- Fills the gap between a circuit board's back and a metal lid in an optical module. One sits behind the heat-making chips; another presses the board's far end onto its seats.
- Gap: 1.15 mm, between flat, parallel faces.
- Width free between the lid's lips: 12.3 mm, and the pad spreads as it is squeezed.
- Chips, on the board's other face: within an area 4 mm wide and 3 long, 1.16 W in all.
- Temperature drop across the pad: 5 K at most with all that heat.
- Squeeze: 10 to 30%, so that it touches everywhere without bending the board.
- Lid reaches 74 °C; the pad must insulate electrically.
- Needed: 400,000 a year, two per module.

A soft silicone sheet with ceramic filler, 5 W/mK, conducts heat, insulates and follows both faces. At 1.5 mm thick it is squeezed by 0.35 mm, or 23%. The squeeze stays within 10 to 30% for any gap from 1.05 to 1.35 mm, which covers the spread of board and lid.

The pad is 6 × 11 mm. That is wider and longer than the chips, because the board's copper spreads their heat first. The drop is 1.16 × 1.15 / (5 × 66) × 1000 = 4 K. At the sides 0.65 mm stays free for the bulge.

The same piece serves both places, so one steel-rule die cuts them all. Corners of 0.6 mm radius suit the bent rule.

The part in FreeCAD (millimetres):

```python
"""Thermal pad."""

import FreeCAD as App
import Part
from FreeCAD import Vector

PAD = (6.0, 11.0)
PAD_T = 1.5
CORNER_R = 0.6

pad = Part.makeBox(PAD[0], PAD[1], PAD_T, Vector(-PAD[0] / 2, -PAD[1] / 2, 0))
upright = [
    e for e in pad.Edges
    if abs(e.Vertexes[0].Z - e.Vertexes[-1].Z) > PAD_T / 2
]
result = pad.makeFillet(CORNER_R, upright)

Part.show(result)
```
